A robot joint has a gap all round, through which a fitter tightens its coupling screws. Close it against dust and splashes (IP54) with something he can push aside and put back by hand.

Measured along the joint axis from the lower rim:
- The gap lies between two shoulders of 115 mm diameter, at 0 and 8.5. On the base joint, one of the robot's three that take this piece, the lower shoulder is 120.
- Next to the lower shoulder is a metal seat, 113 across, up to 1.5.
- Next to the upper one is an acetal seat, also 113 across, from 7.5 to 8.5.
- Between the seats the gap is open. Screw heads inside it reach out to 108.1 across.

The upper side turns against the lower at up to 25 rpm, to and fro. The piece may stand up to 1.5 mm proud of the shoulders. Some gear grease may reach it. 6,000 a year.

It has to move aside without tools, so it holds by its own stretch: a closed band of NBR, which bears grease. The free bore is 111.2 for seats of 113, a stretch of 1.6%. That grips the metal seat, yet lets the band slide on the acetal one.

Stretch alone would let it creep sideways. A bead inside, 5.9 wide, sits in the 6 mm between the seats and keeps it in place. The bead stands in only 0.8 mm, so it stays clear of the screw heads.

The band is 8.3 high, which leaves 0.1 to each shoulder, so its edges don't drag.

Its free outside is 115. Stretched on, it swells to about 116.7 and stands some 0.9 proud, within what is allowed.

It is compression moulded as a full ring, since a glued joint would be the first place to leak or tear.

The part in build123d (millimetres):

```python
"""Large seam band."""

from collections import namedtuple
from types import SimpleNamespace
from build123d import *

RECESS = 5  # depth of a side port's pilot for the neighbour's flange
BAND_WALL, BAND_STRETCH, BAND_BEAD, BAND_PLAY = 1, 0.016, 1.7, 0.1  # the stretch is a share of the seat's diameter
RING_STEP = 1
PLATE = 8
PLATE_LIP = 1
READER_BOARD = 1
TAIL_D = 19
CLUTCH_Z = 1
CLUTCH = 1
LINING = 0.5
WHEEL = 2
WHEEL_Z = CLUTCH_Z + CLUTCH + LINING
CLUTCH_TOP = WHEEL_Z + WHEEL + LINING + CLUTCH
READER_SPACER = 15
READER_CHIP = 0.9
AIR_GAP = 0.4
READER_SHIM = (3, 6, 0.5)
READER_Z = READER_SHIM[2] + READER_SPACER
OUTPUT_RING_Z = READER_Z + READER_BOARD + READER_CHIP + AIR_GAP
OUTPUT_HUB = (16, 4, 2.6)
CLUTCH_SHIM = (TAIL_D, 26, 0.8)  # DIN 988, picked from 0.4 to 1.2
WaveSpring = namedtuple("WaveSpring", "bore outside strip free fitted force")


def module_sizes(large):
    """Sizes of a joint module. Z runs from the output to the cap, X out of the side port, and the origin is where they cross."""
    def pick(for_large, for_small):
        return for_large if large else for_small

    m = SimpleNamespace(name=pick("Large", "Small"), large=large)
    m.barrel_d, m.port_d, m.blend = pick(117, 77), pick(115, 75), pick(2.5, 3)
    m.port, m.out, m.end, m.top, m.rim = pick(68.5, 48.5), pick(-72, -54), pick(-61, -44.5), pick(80.5, 60), pick(44, 28)
    m.crease = pick((-60.5, -28), (-41.5, -25))  # the saddle-shaped step: lowest and highest
    m.cap_wall, m.cap_edge, m.post_r, m.post_angles = pick(3, 2.6), pick(4, 2.5), pick(50, 31), pick((45, 135, 225, 315), (60, 180, 300))
    # Keyhole coupling
    m.screw, m.coupling_pcd, m.keyhole_d, m.twist = pick(4, 3), pick(100, 62), pick(8.5, 6.8), pick(8, 10)
    m.pilot_d, m.flange, m.band, m.coupling_thread = m.port_d - 4, pick(6.5, 6), pick(8.5, 7), pick(9, 7)
    m.hexagon, m.screw_lengths = pick((7, 2.8), (5.5, 2)), pick((14, 20, 35), (12, 16, 22))  # coupling, flange and reducer screws
    m.washer, m.gear_sink = pick((8, 0.8), (6, 0.6)), pick(1, 0)  # captive washer, and the spot face for the reducer's screws
    m.low_head = pick(2.8, 2)
    m.face, m.floor, m.pilot_play = m.out - RECESS, m.port - RECESS, pick(0.1, 0.05)
    m.rib, m.port_rings, m.pocket = pick(3, 2), pick((16, 19, 42, 45, 54), (13, 15, 26, 28, 34.5)), pick(36, 23)
    # Hat-type strain wave gear, size 25 or 14, with its crossed roller bearing
    m.ratio, m.rated, m.peak, m.speed = pick(121, 101), pick(83, 13.5), pick(207, 34), pick(150, 180)  # the torques are the gear's ratings
    m.gear_d, m.gear_front, m.gear_back, m.hat = pick(110, 70), pick(-62.5, -46), pick(-35, -29), pick(3, 2.5)
    m.gear_pcd, m.gear_angles = pick(102, 64), pick([15 + 30 * k for k in range(12)], [22.5 + 45 * k for k in range(8)])
    m.spline_d, m.spline_front, m.spline, m.mesh_d = pick(85, 50), pick(-69, -52.5), pick(9, 6), pick(62, 35.6)
    m.spline_pcd, m.spline_angles = pick(77, 44), pick([22.5 * k for k in range(16)], [a for a in range(0, 360, 30) if a % 90])
    m.roller, m.roller_pcd, m.rollers, m.roller_z = pick(6, 3.5), pick(87, 52), 36, pick(-46, -36.5)
    m.output_seal, m.flange_hub_d = pick((95, 4), (58, 3)), pick(88, 52.5)
    m.spline_o_ring, m.hat_o_ring = pick(66, 37), pick(94, 56)  # their bores; both lie inside the screws
    m.cam_bore, m.cam_af, m.cam_z, m.cam_hub = pick(22, 16), pick(20, 15), pick(-63, -47.5), pick(14, 9.5)
    m.cam_clip = pick((21, 1.2), (15.2, 1))  # DIN 471 groove and thickness
    # Frameless motor, its bearings and its seal
    m.stator_d, m.stator_bore, m.stack_z, m.stack, m.winding = pick(88, 50), pick(50, 30), pick(-20, -18), pick(40, 20), pick(7, 4)
    m.rotor_bore, m.lead_angle = pick(38, 22), pick(180, 158)
    m.seal, m.front_bearing, m.rear_bearing = pick((25, 32, 4), (17, 23, 3)), pick((25, 37, 7), (17, 26, 5)), pick((25, 37, 7), (20, 32, 7))
    m.front_z, m.bulkhead, m.sleeve = m.gear_back + pick(6, 4.5), pick((5, 6.5), (4, 5.5)), 2.8
    m.gear_thread = pick(10, 7.5)
    m.deck = m.top - 42  # upper face of the rear plate
    # With its room 0.5 too long the bearings' spring still gives 175 or 65 N, over the cam's thrust at peak torque of 166 or 49 N
    m.bearing_spring = pick(WaveSpring(30.5, 36.5, 0.6, 4.7, 2, 215), WaveSpring(26.5, 31.5, 0.4, 4.7, 2, 80))
    m.clutch_spring = pick(WaveSpring(20, 26, 0.35, 4, 1.5, 130), WaveSpring(20, 26, 0.2, 4, 1.5, 24))
    m.seat, m.rear_z = m.deck - PLATE, m.deck - PLATE_LIP - m.bearing_spring.fitted - m.rear_bearing[2]
    m.clip_z = m.deck + CLUTCH_TOP + m.clutch_spring.fitted + CLUTCH_SHIM[2]
    m.plate_d, m.board_d = m.barrel_d - pick(9, 8), m.barrel_d - pick(11, 10)
    m.spacer_r, m.spacer_angles = pick(48.5, 29.5), pick(range(30, 360, 60), range(45, 360, 90))
    m.lead_r, m.plug_r, m.plug_notch, m.bus_r = pick(36, 21), pick(42, 25), pick(15, 12), m.stator_d / 2 + pick(7.5, 7)
    m.rim_sockets = pick([(28, -3, 270), (28, 12, 0)], [(17, -2, 270), (16, 8, 0)])  # power and bus, for the wires from the side port
    m.hub_sockets = pick([(16, 20, 180), (-10, -30, 90)], [(9, 18, 180), (-9, -17, 90)])  # and for those from the wire tube
    m.motor_socket_r, m.lead_notch = pick(19.5, 13.8), pick((46, 14), (31, 9))  # the radius and width of the notch for the motor's leads
    m.amps, m.bush_bore = pick(9.5, 2), pick(5, 4)  # the motor's rated current, and the bore that the four wires slide through
    m.feed, m.fuse = pick("+48V", "FEED"), pick(16, 6.3)  # the large boards hang on the cabinet's fuse; a small one has its own behind its inlet
    m.hub_wires, m.rim_wires, m.port_wire, m.motor_wire = pick((43, 43, 152), (39, 31, 112)), pick((69, 71), (64, 61)), pick(51, 30), pick(50, 48)  # free lengths
    m.tube = m.deck + OUTPUT_RING_Z + OUTPUT_HUB[1] - m.face
    return m


LARGE = module_sizes(True)


def outline(profile):
    """Corners (radius, z) of a turned profile that is given as (diameter, z) or (diameter, z, chamfer)."""
    corners, points = [Vector(p[0] / 2, p[1]) for p in profile], []
    for k, (corner, given) in enumerate(zip(corners, profile)):
        neighbours = (corners[k - 1], corners[(k + 1) % len(corners)])
        points += [corner + (n - corner).normalized() * given[2] for n in neighbours] if len(given) > 2 else [corner]
    return [(p.X, p.Y) for p in points]


def section(profile, radius=0, rounded=()):
    """Half section of a round piece, with the corners numbered in rounded filleted."""
    with BuildSketch(Plane.XZ) as sketch:
        Polygon(*outline(profile), align=None)
        for k in rounded:
            fillet(sketch.vertices().sort_by_distance((profile[k][0] / 2, profile[k][1], 0))[0], radius)
    return sketch.sketch


def band_seat(m):
    return m.port_d - 2 * BAND_WALL


def band_profile(m):
    bore = round(band_seat(m) * (1 - BAND_STRETCH), 1)  # its free bore; the swelling of its outside when stretched on is left out
    bead, low, end = band_seat(m) - 2 * BAND_BEAD, m.flange - RECESS, m.band - BAND_PLAY  # the bead keeps it in the spanner gap
    return [(bore, BAND_PLAY), (m.port_d, BAND_PLAY), (m.port_d, end), (bore, end), (bore, end - RING_STEP), (bead, end - RING_STEP), (bead, low, 0.3), (bore, low)]


profile = band_profile(LARGE)

with BuildPart() as part:
    revolve(section(profile), Axis.Z)

result = part.part
```
